Through a 44 mm hole in the end bar of a gripper, a wrench extension reaches a nut behind it; the hole cuts into the slots of the aluminium profile, and this piece frames it on the outer face. The face is 80 mm high and has two T-slots, 20 mm above and below the hole's centre, which take M5 slot nuts 22 mm long and 17 mm wide; the next plates on the bar begin 150 mm to either side. It carries no load beyond knocks from the wrench, hands touch it, and 800 are needed a year.

A flat frame is enough, so I laser cut it from 3.04 mm 5052 sheet, which needs no paint indoors. It is 80 mm square, as high as the bar, with 4 mm corners and the same 44 mm hole. The laser leaves sharp edges, which could cut the hands that touch it, so the edges of both faces are broken by 0.4 mm, round the holes too.

The slot nuts place the screws. Their height is given by the slots, 40 mm apart. Sideways they stand 62 mm apart, because a nut's inner corner then clears the cut hole by just over 1 mm. Closer together, the nuts would stick out into the wrench's way.

The four screw holes are 6 mm, which gives the M5 screws 0.5 mm of play on the radius to line the plate up with the hole. 6 mm of sheet remains between them and the side edges.

CAD program (FreeCAD, mm):

```python
"""Hole plate."""

import FreeCAD as App
import Part
from FreeCAD import Vector

CLEAR = {3: 3.4, 4: 4.5, 5: 5.5, 6: 6.6, 8: 9, 10: 11, 12: 13.5, 16: 17.5, 20: 22, 24: 25}
PROFILE = (40, 80)
END_BAR_HOLE = 44
END_PLATE = 80
END_PLATE_THICK = 3.04
HOLE_PLATE_SCREWS = (62, PROFILE[0])


def cut_edges(part):
    """The edges of a plate's two faces."""
    return [e for f in part.Faces if f.BoundBox.ZLength < 0.001 for e in f.Edges]


thickness = END_PLATE_THICK
edge = 0.4  # hands touch the plate

part = Part.makeBox(END_PLATE, END_PLATE, thickness, Vector(-END_PLATE / 2, -END_PLATE / 2, 0))
part = part.makeFillet(4, [e for e in part.Edges if e.BoundBox.ZLength > thickness / 2])

cutters = [Part.makeCylinder(END_BAR_HOLE / 2, thickness + 2, Vector(0, 0, -1))]
for x in (-HOLE_PLATE_SCREWS[0] / 2, HOLE_PLATE_SCREWS[0] / 2):
    for y in (-HOLE_PLATE_SCREWS[1] / 2, HOLE_PLATE_SCREWS[1] / 2):
        cutters.append(Part.makeCylinder(CLEAR[5] / 2 + 0.25, thickness + 2, Vector(x, y, -1)))
part = part.cut(cutters)

part = part.makeChamfer(edge, cut_edges(part))

result = part
Part.show(result)
```
